We need the piece that closes the top of a robot stand's leg and takes the bolt of the plate above it. The leg is S235 tube, 70 mm square, with a 4 mm wall and outer corners of 8 mm radius. Take the centre of the tube's top end as datum. The bolt is an M12 × 30 and comes down at x = 16, y = 16 mm, through a plate 15 mm thick that lies flat on your piece. Nobody can get a spanner inside the tube. If the robot is driven into its end stop at full speed, one bolt pulls upward with up to 4 kN and sideways with 2.5 kN. The stand lives in a workshop and is painted after it is built. 1,200 a year.

The bolt needs a thread that can't turn, since the tube is closed, so the cap itself is tapped. It is S235 like the leg, laser cut and welded on. The outline repeats the tube: 70 mm square with 8 mm corners, which leaves the edges flush for the weld.

Thickness is 12 mm, one bolt diameter of thread. The bolt reaches 15 mm below the plate, so it fills the thread and stands 3 mm into the hollow leg. The tube's inner wall is 15 mm from the bolt's axis. Taking 4 kN over that lever on a strip only 40 mm wide gives 60,000 / (40 × 12² / 6) = 63 MPa, well below the steel's 235 MPa.

The M12 thread goes right through at 16, 16 mm. With no other feature, the piece needs only cutting and one tapping operation.

The part in CadQuery (millimetres):

```python
"""Leg cap."""

import cadquery as cq

LEG = 70
LEG_WALL = 4
LEG_AT = 127
LEG_CAP_T = 12
TOP_BOLT_AT = 143
LEG_CAP_THREAD = 12

result = (
    cq.Workplane("XY")
    .box(LEG, LEG, LEG_CAP_T, centered=(True, True, False))
    .edges("|Z")
    .fillet(2 * LEG_WALL)
    .faces(">Z")
    .workplane(origin=(0, 0, LEG_CAP_T))
    .pushPoints([(TOP_BOLT_AT - LEG_AT,) * 2])
    .hole(LEG_CAP_THREAD)
)
```
